Children must not get at the LR44 cell in the belly of this toy, so its cover opens only with a screwdriver and keeps its screw. With z up from the floor and y tailward, the belly's surface is at z 6 and curves up toward the tail; the cell, 11.6 mm across, is centred at y 7.6 with its lower face at z 7.6. The opening under it is 13.2 wide, starts at y −1.9 and is round about the cell. At the front, the belly's floor offers two ledges at z 7.3, centred 8.4 mm apart, each 3.8 wide and reaching from y −1.9 forward to −2.8, with free room above them as far as −3.3; at the rear the opening runs on, 6.2 wide, to y 19.05 under a roof at z 11.1, and above that an M2 nut waits at y 16.7 from z 13.7 up, for an M2 × 6 screw with a plain neck 1.5 mm thick and 3.8 long under a 3.5 × 1.3 head. The cover may be pried at any edge with 70 N, and a million are made a year.

One screw and two hooks hold a cover at both ends with a single fastener. It is moulded in nylon 66 with 30% glass, 1.6 mm thick, and trimmed to the belly's own curve so that no edge stands out to pry.

Two tongues, 3.4 × 1.4 mm, reach 1.4 mm forward, over the ledges. With 70 N at the middle of the front edge and a 1 mm lever, they see 70 / 2.2 = 32 MPa. At a corner, 6.5 mm from the middle, the nearer tongue carries 70 × 10.7 / 8.4 = 89 N and sees 89 / 1.11 = 80 MPa. Halfway along a side the plate itself bends: 70 × 19 / 4 = 330 N mm on 13 × 1.6² / 6 = 5.5 mm³ is 60 MPa. Both are more than ABS bears, hence the nylon with glass, which bears about 120 MPa even when damp; a pull test at the corners and sides must confirm it. The glass wears the mould, so its steel is hardened. A lead-in under their tips helps them find the ledges.

Behind the cell a lug rises to z 11.1, and the screw's head sits in a hollow under it, below the surface. The lug is 1.5 mm thick with a 1.7 mm hole. The M2 thread is driven through once, and then the thin neck keeps the screw in. It can back out 3.8 − 1.5 = 2.3 mm, and it has left the nut after 1.9, so the door swings free with its screw. The lug's rear edge is sloped for that swing.

The model, in build123d:

```python
"""Cell door, moulded in nylon 66 with 30% glass."""

import math
from functools import cache
from build123d import *

WALL = 1.2
DRAFT, FINE_DRAFT = 1, 0.7  # on walls; on ribs and bosses
PLAY = 0.1
LEAD_IN = 0.3
BELLY = 6
FLOOR = BELLY + WALL
LOW_SEAM = 12  # round the head, and under the leg slots
HIGH_SEAM = 16  # round the tail, and over the leg slots
ABDOMEN = (-16.7, 25.3, 19.6)
THORAX = (-27.6, -7, 12.3)
ABDOMEN_BOWL = (ABDOMEN, HIGH_SEAM, (-16, 14, 13), BELLY, (2, 1.8, 2))
THORAX_BOWL = (THORAX, LOW_SEAM, (-23, -8, 6.5), BELLY, (2.2, 2, 2))
FACE_Y = -25.3
CELL_Y = 7.6
POCKET_D = 12.2
DOOR_WIDE, DOOR_THICK, DOOR_FRONT, DOOR_CORNER = 13, 1.6, -1.8, 0.6
DOOR_TOP = BELLY + DOOR_THICK
TONGUE_PITCH, TONGUE_WIDE, TONGUE_OUT, TONGUE_THICK = 8.4, 3.4, 1.4, 1.4  # the two bear a pull of 70 N, at about 30 MPa
TONGUE_Z = FLOOR + PLAY
TONGUE_ROOT = 1.3
TONGUE_HEEL = 2.4
LUG_Z, LUG_THICK, LUG_WIDE, LUG_OUT, LUG_SWING = 9.6, 1.5, 6, 2, 0.35  # with the door off, the lug's room is the notch for a fingernail
LUG_TOP = LUG_Z + LUG_THICK
DOOR_SCREW_Y = 16.7
CAPTIVE_HEAD = (3.5, 1.3)
CAPTIVE_HOLE = 1.7
UP = (Align.CENTER, Align.CENTER, Align.MIN)
FAR = 50


def oval(size, inset=0.0, start=1):
    """It starts at its back (1) or front (-1)."""
    front, back, half = size
    return Wire([Edge.make_ellipse((back - front) / 2 - inset, half - inset, Plane((0, (front + back) / 2, 0), x_dir=(0, start, 0), z_dir=(0, 0, 1)))])


def lobe(rim, rim_z, crown, crown_z, fullness, inset=0.0, start=1):
    """A dome or bowl, lofted through ovals from its rim to its flat crown. inset gives the same form that far inside."""
    rim = (rim[0] + inset, rim[1] - inset, rim[2] - inset)
    crown = (crown[0] + inset / 3, crown[1] - inset / 3, crown[2] - inset / 3)
    rise = crown_z - rim_z - math.copysign(1, crown_z - rim_z) * inset
    last, sections = math.radians(84), []
    for step in range(13):
        high = math.sin(last * step / 12)
        share = high / math.sin(last)
        round_off = [1 - (1 - high ** n) ** (1 / n) for n in fullness]
        whole = [1 - (1 - math.sin(last) ** n) ** (1 / n) for n in fullness]
        size = [a + (b - a) * (0.96 * part / full + 0.04 * share) for a, b, part, full in zip(rim, crown, round_off, whole)]  # the straight share gives the rim its draft
        sections.append(Pos(Z=rim_z + rise * share) * oval(size, start=start))
    return Solid.make_loft(sections)


def sideways(outline, half=FAR):
    """A prism across the body from an outline of (y, z)."""
    return Solid.extrude(Face(Wire.make_polygon([(-half, y, z) for y, z in outline])), (2 * half, 0, 0))


def behind_face(inset, widest):
    """All that lies behind the shells' front walls, which lean back from the height `widest`."""
    y, lean = FACE_Y + inset, FAR * math.tan(math.radians(DRAFT))
    return sideways([(y + lean, widest - FAR), (y, widest), (y + lean, widest + FAR), (FAR, widest + FAR), (FAR, widest - FAR)])


@cache
def belly(inset=0.0):
    """The two bowls as one solid."""
    return lobe(*ABDOMEN_BOWL, inset).fuse(lobe(*THORAX_BOWL, inset) & behind_face(inset, LOW_SEAM + 1))


def post(d, high, at, way):
    """A round post of diameter d at its free end `at`, which grows by its draft toward its root, up (1) or down (-1)."""
    return Solid.make_cone(d / 2, d / 2 + high * math.tan(math.radians(FINE_DRAFT)), high, Plane(at, z_dir=(0, 0, way)))


def lug_plan(grow=0.0, swing=0.0):
    """From the cell's middle to behind the door's screw."""
    with BuildSketch() as plan:
        with Locations((0, CELL_Y)):
            RectangleRounded(LUG_WIDE + 2 * grow, DOOR_SCREW_Y + LUG_OUT - CELL_Y + grow + swing, DOOR_CORNER + grow, align=(Align.CENTER, Align.MIN))
    return plan.sketch


def door_plan(grow=0.0):
    """Square at the front, round about the cell, and running out into the lug."""
    half = DOOR_WIDE / 2 + grow
    rim, tail = half / math.sqrt(2), LUG_WIDE / 2 + grow - DOOR_CORNER
    with BuildSketch() as plan:
        with Locations((0, DOOR_FRONT - grow)):
            Rectangle(2 * half, CELL_Y - DOOR_FRONT + grow, align=(Align.CENTER, Align.MIN))
        fillet(plan.vertices().group_by(Axis.Y)[0], DOOR_CORNER + grow)
        with Locations((0, CELL_Y)):
            Circle(half)
            Polygon((rim, rim), (tail, 2 * rim - tail), (-tail, 2 * rim - tail), (-rim, rim), align=None)
    return plan.sketch


def head_room():
    """Under the door's lug, open toward the tail."""
    with BuildPart() as room:
        with BuildSketch(Plane.XY.offset(LUG_Z)):
            SlotCenterPoint((0, DOOR_SCREW_Y + LUG_OUT), (0, DOOR_SCREW_Y), CAPTIVE_HEAD[0] + LEAD_IN)
        extrude(amount=BELLY - 1 - LUG_Z, taper=-FINE_DRAFT)
    return room.part


@cache
def make_cell_door():
    tail = DOOR_SCREW_Y + LUG_OUT
    with BuildPart() as door:
        with BuildSketch(Plane.XY.offset(BELLY)):  # the lug rises behind the cell, so that the screw's head is sunk
            add(lug_plan())
        extrude(amount=LUG_TOP - BELLY, taper=FINE_DRAFT)
        with Locations((0, CELL_Y, LUG_TOP)):
            add(post(POCKET_D + 2 * LEAD_IN, LUG_TOP - BELLY, (0, 0, BELLY - LUG_TOP), 1), mode=Mode.SUBTRACT)
        add(sideways([(tail, LUG_Z), (tail - LUG_SWING, LUG_TOP), (tail, LUG_TOP)]), mode=Mode.SUBTRACT)
        with BuildSketch(Plane.XY.offset(BELLY)):
            add(door_plan())
        extrude(amount=DOOR_THICK)
        add(belly(), mode=Mode.INTERSECT)  # flush with the belly, so that no edge can be pried
        add(head_room(), mode=Mode.SUBTRACT)
        tip, top = DOOR_FRONT - TONGUE_OUT, TONGUE_Z + TONGUE_THICK
        tongue = sideways([(tip + LEAD_IN, TONGUE_Z), (tip, TONGUE_Z + LEAD_IN), (tip + PLAY, top), (DOOR_FRONT + TONGUE_ROOT, top),
                           (DOOR_FRONT + TONGUE_HEEL, DOOR_TOP), (DOOR_FRONT + TONGUE_HEEL, TONGUE_Z)], TONGUE_WIDE / 2)
        with GridLocations(TONGUE_PITCH, 0, 2, 1):
            add(tongue)
        with Locations((0, DOOR_SCREW_Y, LUG_Z)):  # the screw is driven through once, and then stays in the door by its neck
            Cylinder(CAPTIVE_HOLE / 2, LUG_THICK, align=UP, mode=Mode.SUBTRACT)
    return door.part


result = make_cell_door()
```
